A sheet cover closes the belt drive on top of a film carriage. Small tabs on the top plate hold the cover by its skirt.

- The top plate is 8 mm steel; its upper face is the datum.
- The cover is 1.5 mm sheet with its roof 66 mm above the datum. Each tab stands flat against the inside of the skirt.
- One M5 × 8 button screw per tab comes in sideways, 14 mm above the datum. There is no access for a nut.
- The cover weighs about 1.7 kg. If the carriage falls and is caught, each tab may see 125 N.
- The cover is removed for belt service.
- Three per machine, 600 a year.

The screw comes from outside and nobody can reach behind it, so the thread must be in the tab. I use 6 mm S235: an M5 × 8 screw through 1.5 mm of sheet leaves 6.5 mm, which fills the whole thread.

The tab is a laser-cut rectangle, 20 mm wide and 24 mm high, welded to the top plate on its lower edge. Its hole is 14 mm above that edge and 10 mm below the top, so there is metal all round the thread and plenty of room under the cover's roof.

In a caught fall 125 N at 14 mm gives 1.75 N·m. Across 20 × 6² / 6 = 120 mm³ that is 15 MPa even if the force acts square to the tab. A bent foot or gusset would add nothing.

The model, in CadQuery:

```python
"""Cover tab. The origin is the middle of the thread, on the face against the skirt; y points down, so the welded edge is at y = 14."""

import cadquery as cq

PLATE = 6

tab = (
    cq.Workplane("XY")
    .moveTo(0, 2)
    .rect(20, 24)
    .extrude(-PLATE)
    .faces(">Z")
    .workplane(origin=(0, 0, 0))
    .hole(2 * 2.5)
)

result = tab
```
